Four small infrared sensors warn a robot of stairs. Design one holder that suits all four places, 800 a year.

The beam must point 25 degrees below the horizontal. The sensor's case is 29 x 13 and 13 deep, with M3 screws 37 apart on its middle line. A lens of 9 x 6 stands 3.5 proud of the mounting face.

Every place has two M4 fixings 37 apart across the beam; take the point midway between them as datum. In front, the holder stands on a sheet floor, on studs with nuts 5 high. The beam goes down through an opening in that floor, 24 long and centred 52 ahead of the datum. Behind, it hangs under a plate, screwed from below, and the beam points the other way, to the rear. The sensor weighs 4 g. Indoors, near the floor.

One bend settles the aim: a foot, and a leg that leans 25 degrees from the upright, away from the foot. Standing, the leg's overhanging face looks forward and down. Turned over and hung, its other face looks backward and down. So the sensor changes sides and the same piece serves all four places.

It is DC01, 2 thick and 48 wide, laser cut, folded and zinc plated. At 2 the leg takes four turns of an M3 thread, so the sensor needs no nuts.

The lens sits in a 10 x 7 window, 15 up the leg. From there the beam crosses the floor about 50 ahead of the fixings, well inside the opening. That height also keeps the case clear of the bend. The foot is 22 long with 4.5 holes, 15 from the bend.

CAD program (CadQuery, mm):

```python
"""Cliff bracket. In front the sensor sits over the foot; behind, the bracket hangs and the sensor sits on the leg's other side.
Drawn standing, with front toward -y. The origin is the bend's outer corner, level with the foot's underside; the brief's datum lies at y = 15."""

import math
import cadquery as cq

CLEAR = {3: 3.4, 4: 4.5, 5: 5.5, 6: 6.6}  # ISO 273 clearance holes
CLIFF_PITCH = 37
CLIFF_TILT = 25
STAND_W, STAND_T, STAND_LEG, STAND_EYE, STAND_FOOT, STAND_SCREW, STAND_WINDOW = 48, 2, 23, 15, 22, 15, (10, 7)  # leg, eye, foot and screws are measured from the bend
SIN, COS = math.sin(math.radians(CLIFF_TILT)), math.cos(math.radians(CLIFF_TILT))
STAND = [(-STAND_LEG * SIN, STAND_LEG * COS), (0, 0), (STAND_FOOT, 0)]


def both(x, *ys):
    """Places on the left, then the same on the right."""
    return [(side * x, y) for side in (1, -1) for y in ys]


# Corners of the bent strip's other face
inner = STAND_T * COS / (1 + SIN)
other_face = [
    (STAND[0][0] + STAND_T * COS, STAND[0][1] + STAND_T * SIN),
    (inner, STAND_T),
    (STAND_FOOT, STAND_T),
]

# On the leg's overhanging side; z points through the leg
STAND_FACE = cq.Plane(origin=(0, -STAND_EYE * SIN, STAND_EYE * COS), xDir=(1, 0, 0), normal=(0, COS, SIN))

bracket = (
    cq.Workplane("YZ")
    .polyline(STAND + other_face[::-1])
    .close()
    .extrude(STAND_W / 2, both=True)
)
bracket = bracket.edges("|X").edges(cq.selectors.NearestToPointSelector((0, 0, 0))).fillet(2 * STAND_T)
bracket = bracket.edges("|X").edges(cq.selectors.NearestToPointSelector((0, inner, STAND_T))).fillet(STAND_T)

screws = (
    cq.Workplane("XY")
    .pushPoints(both(CLIFF_PITCH / 2, STAND_SCREW))
    .circle(CLEAR[4] / 2)
    .extrude(STAND_T)
)
sensor = (
    cq.Workplane(STAND_FACE)
    .rect(*STAND_WINDOW)
    .pushPoints(both(CLIFF_PITCH / 2, 0))  # tapped
    .circle(1.5)
    .extrude(STAND_T)
)

result = bracket.cut(screws).cut(sensor)
```
